If a robot's control fails, its turning shoulder must be caught before it twists the cables in the base. A lug on the shoulder then runs into this part, which stands upright on the fixed base.

- Seat: a blind hole of 22 H7, 30 mm deep, in cast aluminium that yields at 165 MPa. The hole's mouth is the datum for heights.
- The hole is 114 mm from the turning axis. The turning housing has a radius of 98 mm.
- The lug passes between 44 and about 64 mm above the datum.
- Energy to absorb: 155 J, from either side.
- The lug starts to yield at about 8 kN and must survive. This part may be spoilt.
- The lug must not ride over it.
- Above 5 mm it carries a rubber-like sleeve of 14 mm bore, which must stay on by its own grip.
- 300 a year, indoors.

The lug must outlive the crash, so the post is a fuse that bends. It is turned from C45, left soft, which bends a long way before it breaks.

The stem is 14.3 mm thick, with a plastic section modulus of 14.3³/6 = 487 mm³. At a flow stress of about 500 MPa it bends at 244 N m. Absorbing 155 J takes 155/244 = 0.64 rad, or 36°. The lug pushes 39 to 48 mm above the stem's root, so the force is 5.1 to 6.3 kN, under the lug's 8. An 18 mm stem would push back with 10 kN or more and damage the lug.

The post stands 63 mm high. Bent by 36°, its tip is still 52 mm up, 8 mm above the lug's lower edge.

The shank is 22.03 mm thick and pressed 30 mm deep, with a tapered lead-in. It loads the hole to about 140 MPa at most, under its yield of 165. Two cones join shank and stem over the first 5 mm, so the bend doesn't start at a sharp corner. The extra 0.3 mm on the stem stretches the sleeve.

The part in FreeCAD (millimetres):

```python
"""Stop post."""

import FreeCAD as App
import Part
from FreeCAD import Vector

LEAD_IN = 0.5
PRESS = 0.03
STRETCH = 0.3
STOP_D = 22
STOP_STEM = 14
STOP_SUNK = 30
STOP_ROOT = 5
STOP_HIGH = 63
STEM_R = (STOP_STEM + STRETCH) / 2
STOP_POST = [(0, -STOP_SUNK), (STOP_D / 2 - LEAD_IN, -STOP_SUNK), ((STOP_D + PRESS) / 2, 1.5 - STOP_SUNK), ((STOP_D + PRESS) / 2, 0), (STEM_R + 1, STOP_ROOT / 3), (STEM_R, STOP_ROOT),
             (STEM_R, STOP_HIGH - 1.5), (STEM_R - LEAD_IN, STOP_HIGH), (0, STOP_HIGH)]

points = [Vector(r, 0, z) for r, z in STOP_POST]
profile = Part.Face(Part.makePolygon(points + points[:1]))

result = profile.revolve(Vector(0, 0, 0), Vector(0, 0, 1), 360)
Part.show(result)
```
